- One of two arms that carry a pull-out end bar of a load bed. It is welded to the bar and slides in a fixed guide.
- Datum: the guide's mouth, which the bar touches when closed.
- The guide is 52 mm wide and 37 high inside, with 8 mm radii in its lower corners. An arm from the other end shares it, so each has 655 mm.
- The bar pulls out by 325 mm and must also lock closed and at one place between. A 6 mm pin crosses the guide 115 mm inside the mouth, 8 mm above its floor.
- Fully out, the arm carries 2.45 kN, centred 22.5 mm beyond its outer end.
- It must slide by hand without jamming sideways, in rain and dirt.
- 240 a year.

Bending at the mouth settles the section: 2.45 kN × 348 mm = 850 N m. A 35 × 35 × 4 square tube has about 4,200 mm³, so it sees 205 MPa, which S355 carries even in a 1.5 g bump. At 35 mm it lies on the flat of the guide's floor, between the corner radii, with 2 mm of play in height.

Sawn to 640 mm, it keeps 315 mm in the guide when fully out. The force at the mouth is then 5.2 kN.

Three 7.5 mm pin holes, at 115, 240 and 440 mm from the bar, lock it at 0, 125 and 325 mm. Fully out, the nearest lies 85 mm from the mouth; a middle stop at 200 mm would have put one 10 mm from it, right beside the wall that bears on the guide. Two 8 mm cross holes at mid-height, where bending stress is least, take snap-in plastic glides that fill most of the spare width.

The part in OpenSCAD (millimetres):

```openscad
// Extension arm. x counts from the end bar.

$fn = 96;

BAR_X = 655;
ARM = 35;
ARM_WALL = 4;
ARM_R = 6;
ARM_L = 640;
ARM_Z = 342;
EXTEND = 325;
ARM_SETTINGS = [0, 125, EXTEND];  // no pin hole lies near the guide's mouth when the arm is right out
GLIDE_STEM = 8;
GLIDE_XS = [-625, -337];
LOCK_X = 540;
LOCK_Z = 332;
ARM_HOLE = 7.5;
eps = 0.01;

module rounded_rectangle(w, h, radius) {
    offset(r = radius)
        square([w - 2 * radius, h - 2 * radius], center = true);
}

module square_tube(w, h, wall, radius) {
    difference() {
        rounded_rectangle(w, h, radius);
        rounded_rectangle(w - 2 * wall, h - 2 * wall, radius - wall);
    }
}

module cross_hole(d) {
    rotate([90, 0, 0])
        cylinder(d = d, h = ARM + 2 * eps, center = true);
}

ARM_HOLES = [for (out = ARM_SETTINGS) LOCK_X - BAR_X - out];

module arm() {
    difference() {
        translate([-ARM_L, 0, 0])
            rotate([90, 0, 90])
                linear_extrude(height = ARM_L)
                    square_tube(ARM, ARM, ARM_WALL, ARM_R);
        for (x = ARM_HOLES)
            translate([x, 0, LOCK_Z - ARM_Z])
                cross_hole(ARM_HOLE);
        for (x = GLIDE_XS)
            translate([x, 0, 0])
                cross_hole(GLIDE_STEM);
    }
}

arm();
```
